Design the skin-side plate of an elbow hinge. With an outer plate 4 mm away it straddles the upper arm's plate and holds two movable stop pins.

Datum: elbow axis; x toward the hand, angles from x.

- Shaft spigot 9.98 mm; the clamping screw's head is 14.5 mm across.
- Forearm bracket between the plates: 3 mm dowels at (44, ±13), and M4 screws at (51, ±10) that come from outside and must not stand out toward the skin.
- Stop pins: 3 mm, held at 24 mm radius, reaching 1.9 mm into this plate. Settings every 15 degrees from 10 to 85 and from 181 to 256. A pin is pulled 3 mm outward to change its setting.
- The first range's travel ends at 0 degrees; the others end at their outermost settings.
- Load: 750 N from a pin, square to the radius, if the drive runs into it.
- Limits: 34 mm radius round the axis, 70 mm toward the hand. Keep it light.
- Five a year.

A flat plate suits five a year: laser-cut outline, then milled tracks and reamed holes. I use 7075-T6 for its strength at low weight. At 2 mm it covers the pins' full 1.9 mm reach, and 750 N on 3 x 1.9 mm presses with about 130 MPa.

The outline is a dial of 30.5 mm radius with a nose to 66 mm. Each pin has a closed curved track with six notches toward the axis. The slots are 3.1 mm wide, so pins slide freely, and 2 mm of rim remains outside them. A pin's load is square to its notch and can't push it out. Closed track ends still catch a pin left between notches.

The two M4 holes are tapped in the plate itself, because nuts would stand out toward the skin. The dowel holes are reamed together with the bracket, so both dowels share the load.

Eight 8 mm holes round the axis and a 10 mm one in the nose save weight.

CAD program (FreeCAD, mm):

```python
"""Inner hinge plate. Tapped for the nose's screws, which end flush with it on the arm's side."""

import math
import FreeCAD as App
import Part
from FreeCAD import Vector

KINK = 13  # the hinge's nose points below the forearm
DOWEL_D = 3
SPIGOT_D = 10
PLATE_T = 2
DIAL_R, NOSE_L, NOSE_W, NOSE_CORNER, NOSE_BULGE = 30.5, 66, 36, 9, 3
NOSE_SCREWS = [(51, -10), (51, 10)]
NOSE_PINS = [(44, -13), (44, 13)]
LOBE_ANGLE = 63
INDEX_R, INDEX_STEP, STOP_STROKE, GATE_PLAY = 24, 15, 3, 0.1
FLEXION_STOPS, EXTENSION_STOPS, FLEXION_END = range(45, 121, INDEX_STEP), range(0, 76, INDEX_STEP), 130
STOP_PIN_D = 3
GATE_W, TRACK_R = STOP_PIN_D + GATE_PLAY, INDEX_R + STOP_STROKE - GATE_PLAY / 2


def polar(radius, degrees, centre=Vector(0, 0, 0)):
    return centre + Vector(radius * math.cos(math.radians(degrees)), radius * math.sin(math.radians(degrees)), 0)


def arc(start, middle, end):
    return Part.Arc(start, middle, end).toShape()


def line(start, end):
    return Part.LineSegment(start, end).toShape()


def flexion_index(flexion):
    """Where on the dial a pin stops the elbow from bending further."""
    return 180 + KINK - flexion - LOBE_ANGLE


def extension_index(flexion):
    return 180 + KINK - flexion + LOBE_ANGLE


INDEX_ANGLES = [flexion_index(f) for f in FLEXION_STOPS] + [extension_index(f) for f in EXTENSION_STOPS]
TRACKS = [(flexion_index(FLEXION_END), flexion_index(FLEXION_STOPS[0])), (extension_index(EXTENSION_STOPS[-1]), extension_index(EXTENSION_STOPS[0]))]


def teardrop(radius, length, width=NOSE_W):
    """The dial with its nose along +x."""
    corner = Vector(length - NOSE_BULGE, width / 2, 0)
    tangent = polar(radius, math.degrees(math.atan2(corner.y, corner.x) + math.acos(radius / corner.Length)))
    low_corner = Vector(corner.x, -corner.y, 0)
    low_tangent = Vector(tangent.x, -tangent.y, 0)
    outline = Part.Wire([
        arc(low_corner, Vector(length, 0, 0), corner),
        line(corner, tangent),
        arc(tangent, Vector(-radius, 0, 0), low_tangent),
        line(low_tangent, low_corner),
    ])
    solid = Part.Face(outline).extrude(Vector(0, 0, PLATE_T))
    corners = [
        e for e in solid.Edges
        if abs(e.CenterOfMass.z - PLATE_T / 2) < 0.1 and abs(e.CenterOfMass.x - corner.x) < 0.1
    ]
    return solid.makeFillet(NOSE_CORNER, corners)


def stop_gate(first, last):
    """A stop pin's track, with its notches toward the axis."""
    r = GATE_W / 2
    inner, outer = TRACK_R - r, TRACK_R + r
    half_notch = math.degrees(math.asin(r / inner))
    indexes = sorted((a for a in INDEX_ANGLES if first <= a <= last), reverse=True)

    edges = [arc(polar(outer, first), polar(outer, (first + last) / 2), polar(outer, last))]
    angle = last
    for a in indexes:
        top = polar(TRACK_R, a)
        seat = polar(INDEX_R + GATE_PLAY / 2, a)
        if a == last:  # the notch runs into the track's round end
            start = polar(r, a + 90, top)
            edges.append(arc(polar(outer, a), polar(r, a + 45, top), start))
        else:
            start = polar(inner, a + half_notch)
            edges.append(arc(polar(inner, angle), polar(inner, (angle + a + half_notch) / 2), start))
        end = polar(r, a - 90, top) if a == first else polar(inner, a - half_notch)
        edges += [
            line(start, polar(r, a + 90, seat)),
            arc(polar(r, a + 90, seat), polar(r, a + 180, seat), polar(r, a - 90, seat)),
            line(polar(r, a - 90, seat), end),
        ]
        angle = a - half_notch

    top = polar(TRACK_R, first)
    if first in indexes:
        edges.append(arc(polar(r, first - 90, top), polar(r, first - 45, top), polar(outer, first)))
    else:
        edges.append(arc(polar(inner, angle), polar(inner, (angle + first) / 2), polar(inner, first)))
        edges.append(arc(polar(inner, first), polar(r, first - 90, top), polar(outer, first)))
    return Part.Face(Part.Wire(edges)).extrude(Vector(0, 0, PLATE_T))


def hole(radius, x, y):
    return Part.makeCylinder(radius, PLATE_T, Vector(x, y, 0))


def hinge_plate_blank():
    cuts = [hole(SPIGOT_D / 2, 0, 0)]
    cuts += [hole(DOWEL_D / 2, x, y) for x, y in NOSE_PINS]
    cuts += [stop_gate(first, last) for first, last in TRACKS]
    cuts.append(hole(5, NOSE_SCREWS[0][0], 0))  # lightening hole
    return teardrop(DIAL_R, NOSE_L).cut(cuts)


blank = hinge_plate_blank()
holes = [hole(2, x, y) for x, y in NOSE_SCREWS]
for i in range(8):  # lightening holes
    p = polar(15, i * 45)
    holes.append(hole(4, p.x, p.y))

result = blank.cut(holes)
Part.show(result)
```
